Cold oil drips from the edge of a water-cooled cap, 211 mm from a diffusion pump's axis, on to a hot 45° cone below it, where it would boil and spit. Design a guard between them. Measured from the shoulder at the cone's foot, the cap's edge is 221 mm up and the cone's nozzle lip, 257 mm in radius, is 57 mm down. The cone meets this shoulder at 214 mm radius, and the shoulder runs out to 230 mm, where its edge is rounded to 8 mm. The guard rests on three 16 mm round bars that lie down the cone's slope from about 157 mm radius. A tube of 97 mm outer radius rises through it, with screw heads reaching 104 mm, and the guard must lift off over them. It works in vacuum and oil vapour. We need 60 a year.

The guard only has to catch drops and carry its own weight, so a loose cone of 2 mm steel sheet is enough. It is spun, then nickel plated against rust.

Its slope is 45°, the same as the hot cone's, so it lies on the three bars along their length and keeps a 16 mm gap. The gap matters: touching the cone would heat the guard and the drops would boil there instead. The closest place is the rounded shoulder at the cone's foot, about 8 mm away.

The opening has a radius of 107 mm and passes the screw heads by 3 mm. A flat rim 14 mm wide stiffens it.

The outer edge is at 262 mm, beyond both the cap's edge at 211 mm and the nozzle lip at 257 mm. Drops therefore fall outside the lip.

The part in build123d (millimetres):

```python
"""Drip shield. z = 0 is the underside of its flat rim, 115 mm above the shoulder at the hot cone's foot."""

from build123d import *

JET_T = 2
JET_CORNER = 6
TIERS = ((372, 640, 376), (330, 790, 387), (283, 970, 362), (223, 1190, 316), (95, 1480, 256), (70, 1530, 118))
(BASE_R, BASE_Z, FOOT_R), (TOP_R, TOP_Z, _), (_, CAP_Z, _) = TIERS[0], TIERS[4], TIERS[5]
SHIELD_HOLE_R = TOP_R + 12
SHIELD_TOP_R = TOP_R + 26
SHIELD_R = 262
SHIELD_PROFILE = [(SHIELD_HOLE_R, 0), (SHIELD_TOP_R, 0), (SHIELD_R, SHIELD_TOP_R - SHIELD_R)]
profile = SHIELD_PROFILE
thickness = JET_T

with BuildPart() as part:
    with BuildSketch(Plane.XZ):
        with BuildLine():
            FilletPolyline(*profile, radius=JET_CORNER)
            offset(amount=thickness, side=Side.LEFT)
        make_face()
    revolve(axis=Axis.Z)

result = part.part
```
